- Hides the joint between a robot's head and its shoulders, and should look like a gathered black band.
- Datum: neck axis; heights from the flat plastic crown on which it sits. The flat is a circle 121 mm across, with its middle 7 mm behind the neck axis; outside it the plastic slopes down by about 1 mm in 4.
- The head's neck is 90 mm in diameter and passes down through it. The head is lifted off for service while the collar stays.
- One M4 screw with a 7 mm head holds the head. It goes in from behind, level, at height 11, and must pass the collar.
- No load beyond an occasional touch; indoors.
- Needed: three a year.

Cloth would have to be sewn and would shift each time the head comes off. A rigid ring keeps its folds, and it keeps its place once it is glued to the crown with its hole to the rear. At three a year it is printed in PETG, standing on its base, and painted black.

The bore is 91.2 mm, so the head slides out with 0.6 mm to spare all round. The ring is 22 mm high and bulges to about 131 mm across near its foot, then narrows upward. Nine shallow gathers, at most 5 mm from crest to valley, run round it and slant as they rise, which gives the look of drawn fabric. At the top edge the wall is still nearly 6 mm thick.

A 9 mm hole at the back, 11 mm above the base, lets the screw's 7 mm head and its key through, so the collar need not be moved to free the head.

At the front the crown's flat ends 53.6 mm from the neck axis, but the ring's foot reaches 62 mm. That leaves a gap under its edge, up to 2 mm high at the front and running out at the sides. It is filled with black neutral-cure silicone when the ring is glued down, and wiped flush with the folds. The silicone carries nothing: even at the front the glue has 8 mm of flat to hold on.

The part in build123d (millimetres):

```python
"""Collar. A gathered black band round the neck; it sits on the cap, with black sealant under its front edge."""

import math
from build123d import *

CLEAR = {3: 3.4, 4: 4.5, 5: 5.5, 6: 6.6}  # clearance holes for screws
NECK_D = 90
COLLAR_ROWS = [(0, 60, 2), (4, 63, 2.5), (9, 59, 2), (13, 56, 1.5), (17, 57, 1.5), (20, 55, 1), (22, 52, 0.5)]
COLLAR_FOLDS, COLLAR_GAP = 9, 0.6
HEAD_SCREW_Z = 11
UP = (Align.CENTER, Align.CENTER, Align.MIN)


def polar(length, angle):
    return Vector(length, 0).rotate(Axis.Z, angle)


def even(rows, count):
    """Rows at even steps, on curves that pass through the given ones and never overshoot them."""
    steps = [math.hypot(b[0] - a[0], max(abs(v - u) for u, v in zip(a[1:], b[1:]))) for a, b in zip(rows, rows[1:])]
    rates = [[(v - u) / h for u, v in zip(a, b)] for a, b, h in zip(rows, rows[1:], steps)]
    slopes = [rates[0], *([2 * p * q / (p + q) if p * q > 0 else 0 for p, q in zip(a, b)] for a, b in zip(rates, rates[1:])), rates[-1]]
    out = []
    for i in range(count):
        s, k = i * sum(steps) / (count - 1), 0
        while k < len(steps) - 1 and s > steps[k]:
            s, k = s - steps[k], k + 1
        t, h = s / steps[k], steps[k]
        out.append([(1 + 2 * t) * (1 - t) ** 2 * a + t * (1 - t) ** 2 * h * p + t * t * (3 - 2 * t) * b + t * t * (t - 1) * h * q
                    for a, b, p, q in zip(rows[k], rows[k + 1], slopes[k], slopes[k + 1])])
    return out


def closed_curve(points):
    return Wire([Edge.make_spline(points, periodic=True, parameters=list(range(len(points) + 1)))])


turns = [k * 360 / (6 * COLLAR_FOLDS) for k in range(6 * COLLAR_FOLDS)]
with BuildPart() as collar:
    add(Solid.make_loft([closed_curve([polar(r + fold * math.cos(math.radians(COLLAR_FOLDS * t + 12 * z)), t) + Vector(0, 0, z) for t in turns])
                         for z, r, fold in even(COLLAR_ROWS, 12)]))
    Cylinder(NECK_D / 2 + COLLAR_GAP, 3 * COLLAR_ROWS[-1][0], mode=Mode.SUBTRACT)
    with Locations(Plane((0, 0, HEAD_SCREW_Z), z_dir=(-1, 0, 0))):
        Cylinder(CLEAR[4], NECK_D, align=UP, mode=Mode.SUBTRACT)  # for the head's screw

result = collar.part
```
